- Link between a gripper's driven lever and its fingertip carrier.
- Drawn as it stands in the open gripper: origin on the gripper's axis at the tool face, hinge pin at x 63, z 84, far pin at x 98.8, z 160.6; y runs across, from the finger's middle plane.
- Hinge end: the lever and a coil spring lie side by side on the pin, from y -5 to +8. The 5 mm pin turns in the lever.
- A second 5 mm pin, 10.55 from the hinge and 83.6° from the link's line on the inner side, rests against a stop on the lever.
- Far end: a third 5 mm pin, 84.6 from the hinge. The carrier on it is 10 thick, centred, and swings. A gripped part can fold the link off its stop, against the spring; with the jaws 126 open, the carrier must meet this link after 14° of fold, short of dead centre.
- All three pins are 26 long and must not turn in this part.
- With 125 N at the pad, at the worst jaw opening from 0 to 140: 540 N at the far pin, 570 N at the stop pin, 6.0 Nm of bending near the hinge.
- Dry factory air; 16,000 a year.

Both neighbours are blades, so each end is a fork that holds its pins on two sides. The pins are pressed into 4.98 mm holes, and all wear falls on the parts that turn on them.

The link is 27 mm wide, to take the 26 mm pins. The hinge fork is off centre, from y -5.2 to +8.2, to admit lever and spring; its legs are 8.3 and 5.3 mm. The far fork is 10.4 mm wide and begins 15 mm before the pin, which gives the carrier room to swing; the fork's root then stops it at those 14°, so the fork must not be cut deeper.

Between them 57.6 mm stays solid. The hinge fork's legs are the weaker place: taken as 12 mm deep, they see 6,000/(13.6 × 12²/6) = 18 MPa, so 6061 does. It is milled from plate, and a side cutter slots the forks.

The head widens round the stop pin and blends into the bar with a 12 mm radius. Outer edges have a 0.8 mm chamfer.

CAD program (build123d, mm):

```python
"""Outer finger. Hinged on the driven lever, the knuckle; that fork is wider on one side, for the finger spring.
Drawn as it stands in the open gripper: the origin is on the gripper's axis at the tool face, and the hinge pin at x 63, z 84."""

import math
from types import SimpleNamespace as Sizes
from build123d import *

DOWEL_FIT = 0.02
KNUCKLE = (30.6, 87.5)
LINK = 100
OPEN_ANGLE = 43
ELBOW_PIN, LOCK_PIN, PIVOT_D = (63, 84), (54, 89.5), 5
BLADE_T = 10
SIDE_PLAY = 0.2
LINK_Y = 13.5
BAR_W = 12
LINK_EDGE = 0.8
NECK_BLEND = 12
LAP = 4
FINGER_SPRING = Sizes(wire=1.5, r=3.6, pitch=1.55, coils=4, heading=200, legs=(14, 10.5), preload=28)  # 0.22 Nm on the stop, 0.39 Nm folded


def polar(r, angle):
    return r * math.cos(math.radians(angle)), r * math.sin(math.radians(angle))


def chamfered(corners):
    """The points of an outline whose corners (r, z, size) are chamfered."""
    points = []
    for before, here, after in zip(corners[-1:] + corners[:-1], corners, corners[1:] + corners[:1]):
        for other in (before, after) if len(here) > 2 else ():
            share = here[2] / math.dist(here[:2], other[:2])
            points.append(tuple(a + (b - a) * share for a, b in zip(here[:2], other[:2])))
        if len(here) == 2:
            points.append(here)
    return points


def section(corners):
    """Half the section of a round piece, from corners (r, z)."""
    return Face(Wire.make_polygon([(r, 0, z) for r, z in chamfered(corners)]))


def turned(corners):
    return Solid.revolve(section(corners), 360, Axis.Z)


def ring(inner, outer, z0, z1):
    return turned([(inner, z0), (outer, z0), (outer, z1), (inner, z1)])


def swung(point, length=LINK):
    return point[0] + length * math.sin(math.radians(OPEN_ANGLE)), point[1] + length * math.cos(math.radians(OPEN_ANGLE))


OUTER_PIN = swung(KNUCKLE)
SLOT_Y = BLADE_T / 2 + SIDE_PLAY
PIN_SEAT = PIVOT_D - DOWEL_FIT


def side_plane(y):
    """Looks toward -y, with x and z as its axes."""
    return Plane.XZ.offset(-y)


def pin_hole(point, d):
    return Pos(point[0], 0, point[1]) * Rot(90, 0, 0) * ring(0, d / 2, -30, 30)


STOP_R, STOP_ANGLE = math.dist(ELBOW_PIN, LOCK_PIN), math.degrees(math.atan2(LOCK_PIN[1] - ELBOW_PIN[1], LOCK_PIN[0] - ELBOW_PIN[0]))


def hull(circles):
    """The outline round circles (centre, radius) that are given anticlockwise."""
    tangents = []
    for (a, ra), (b, rb) in zip(circles, circles[1:] + circles[:1]):
        out = math.degrees(math.atan2(b[1] - a[1], b[0] - a[0]) - math.acos((ra - rb) / math.dist(a, b)))
        tangents.append((out, Vector(*a) + Vector(*polar(ra, out)), Vector(*b) + Vector(*polar(rb, out))))
    edges = []
    for (centre, r), (came, _, start), (goes, end, far) in zip(circles, tangents[-1:] + tangents[:-1], tangents):
        edges += [Edge.make_three_point_arc(start, Vector(*centre) + Vector(*polar(r, came + (goes - came) % 360 / 2)), end), Edge.make_line(end, far)]
    return Face(Wire(edges))


STOP_LEG = STOP_ANGLE - math.degrees(math.asin((FINGER_SPRING.r + (PIVOT_D + FINGER_SPRING.wire) / 2) / STOP_R))
SPRING_SWEEP = 360 * FINGER_SPRING.coils + (FINGER_SPRING.heading - 180 - STOP_LEG) % 360
SPRING_Y, SPRING_RISE = LAP - BLADE_T / 2 + FINGER_SPRING.wire / 2 + 0.1, FINGER_SPRING.pitch * SPRING_SWEEP / 360
SPRING_ROOM = round(SPRING_Y + SPRING_RISE + FINGER_SPRING.wire / 2 + 0.2, 1)


def outer_finger_outline():
    neck = between(ELBOW_PIN, OUTER_PIN, 20)
    with BuildSketch() as sketch:
        add(hull([(ELBOW_PIN, BAR_W / 2 + 0.5), (OUTER_PIN, BAR_W / 2)]))
        add(hull([(ELBOW_PIN, BAR_W / 2 + 1), (neck, BAR_W / 2 - 0.5), (LOCK_PIN, 5.5)]))
        fillet(sketch.vertices().sort_by_distance(neck)[0], NECK_BLEND)
    return sketch.sketch.face()


def between(a, b, distance):
    return tuple(p + (q - p) * distance / math.dist(a, b) for p, q in zip(a, b))


def along(a, b):
    """A frame at pin a whose x runs to pin b and whose y is the pins' axis."""
    return Pos(a[0], 0, a[1]) * Rot(0, -math.degrees(math.atan2(b[1] - a[1], b[0] - a[0])), 0)


FINGER_FORKS = (12, math.dist(ELBOW_PIN, OUTER_PIN) - 15)

with BuildPart() as part:
    extrude(side_plane(LINK_Y) * outer_finger_outline(), amount=2 * LINK_Y, dir=(0, -1, 0))
    chamfer(part.faces().filter_by(Axis.Y).edges(), LINK_EDGE)
    for start, way, side in zip(FINGER_FORKS, (-1, 1), (SPRING_ROOM, SLOT_Y)):
        with Locations(along(ELBOW_PIN, OUTER_PIN) * Pos(start + 30 * way, (side - SLOT_Y) / 2, 0)):
            Box(60, side + SLOT_Y, 60, mode=Mode.SUBTRACT)
    add([pin_hole(p, PIN_SEAT) for p in (ELBOW_PIN, LOCK_PIN, OUTER_PIN)], mode=Mode.SUBTRACT)

result = part.part
```
